The stator of this servo motor is a ring of twelve equal teeth, each wound on its own and then closed up. Design the sheet that one tooth is stacked from: 32 mm high, about nine million sheets a year. The stack must hold together by itself before it is wound.

Measured from the motor's axis, along the tooth's middle:
- Housing: aluminium bore of 92, into which the closed ring is shrunk 0.1 tight.
- Rotor: 61.6 across, ten poles, up to 6000 rpm, running gap 0.5. It puts about 0.8 T on the bore (estimate).
- Coil: 76 turns of 0.6 wire over 0.25 liners.
- Plastic pegs of 1.5 enter each end, at 36.8 and 43.4.
- The winding machine grips the middle of the outer edge.

Neighbouring teeth must not slip past each other when the ring is squeezed.

At 6000 rpm ten poles make 500 Hz, so the iron must be laminated. M400-50A at 0.5 mm does it with 64 sheets; thinner sheet would lose less but cost more strokes, and there are nine million a year. A progressive die makes them.

The tooth is 8.4 wide. One pitch at the bore is 16.4, so it carries 0.8 x 16.4 / 8.4 = 1.56 T, and a saturated 1.9 T beside its hole. The yoke takes half that flux through 4.0 mm at the joints, 1.6 T. What is left is copper room.

The shoe is 14.4 wide, which holds the coil in and leaves a slot mouth of 1.9. A V tongue 1 mm high on one side meets a groove on the other, so the teeth lock as the ring closes. Two half-sheared dimples in the yoke clinch each sheet to the next. Holes of 1.6 take the pegs, and a shallow notch outside takes the gripper.

The part in CadQuery (millimetres):

```python
"""Stator sheet. One tooth with its part of the yoke: a V tongue on one side, a V groove on the other"""

import math
import cadquery as cq

STATOR_FIT = 0.1  # in 92 K6, so 0.096 to 0.118 tight: it grips up to 130 C, the housing runs at 110 C at most, and at -20 C its 2.3 wall is near yield
TEETH = 12
SHEET_T = 0.5
STATOR_D, STATOR_BORE = 92, 62.6
TOOTH_W, YOKE_X, SHOE_X, SHOE_W, SHOE_SLOPE = 8.4, 40.6, 33, 14.4, 25
TONGUE_H, PEG_R, PEG_HOLE, CAP_PEG_X = 1, 43.4, 1.6, 36.8
DIMPLE_D, DIMPLE_H, DIMPLE_X, DIMPLE_Y = 2, 0.25, 43, 5.5  # half-sheared interlocks: the die clinches each sheet to the one before
WEDGE = 180 / TEETH


def tan(angle):
    return math.tan(math.radians(angle))


def polar(radius, angle):
    return radius * math.cos(math.radians(angle)), radius * math.sin(math.radians(angle))


STATOR_DIMPLES = [(DIMPLE_X, DIMPLE_Y), (DIMPLE_X, -DIMPLE_Y)]


def stator_sheet():
    outer, bore, flank, tip = (STATOR_D + STATOR_FIT) / 2, STATOR_BORE / 2, TOOTH_W / 2, SHOE_W / 2
    inner = YOKE_X / math.cos(math.radians(WEDGE))
    middle = (inner + outer) / 2
    shoe = lambda s: [(YOKE_X, s * flank), (SHOE_X, s * flank), (SHOE_X - (tip - flank) * tan(SHOE_SLOPE), s * tip), (bore - 3, s * tip)]
    joint = lambda a: [polar(outer + 3, a), polar(middle + 1.3, a), polar(middle, a + math.degrees(TONGUE_H / middle)), polar(middle - 1.3, a), polar(inner, a)]
    tooth_corners = cq.selectors.BoxSelector((SHOE_X - 0.1, -flank - 0.1, -1), (YOKE_X + 0.1, flank + 0.1, SHEET_T + 1))
    ring = cq.Workplane("XY").circle(outer).circle(bore).extrude(SHEET_T)
    grip = cq.Workplane("XY").center(outer + 1, 0).circle(1.5).extrude(SHEET_T)  # the winding machine grips here
    return (
        cq.Workplane("XY")
        .polyline(joint(WEDGE) + shoe(1) + shoe(-1)[::-1] + joint(-WEDGE)[::-1])
        .close()
        .extrude(SHEET_T)
        .edges("|Z")
        .edges(tooth_corners)
        .fillet(0.5)
        .intersect(ring)
        .cut(grip)
    )


def interlocks(body, spots, pierced):
    """Half-sheared dimples, a pit below and a peg above. The sheet that ends a pack has holes there, so that the packs part in the die."""
    dimples = cq.Workplane("XY").pushPoints(spots).circle(DIMPLE_D / 2)
    if pierced:
        return body.cut(dimples.extrude(SHEET_T))
    pegs = dimples.extrude(SHEET_T + DIMPLE_H)
    pits = cq.Workplane("XY").pushPoints(spots).circle(DIMPLE_D / 2).extrude(DIMPLE_H)
    return body.union(pegs).cut(pits)


last = False

sheet = (
    stator_sheet()
    .faces(">Z")
    .workplane(origin=(0, 0, 0))
    .pushPoints([(PEG_R, 0), (CAP_PEG_X, 0)])
    .hole(PEG_HOLE)
)

result = interlocks(sheet, STATOR_DIMPLES, last)
```
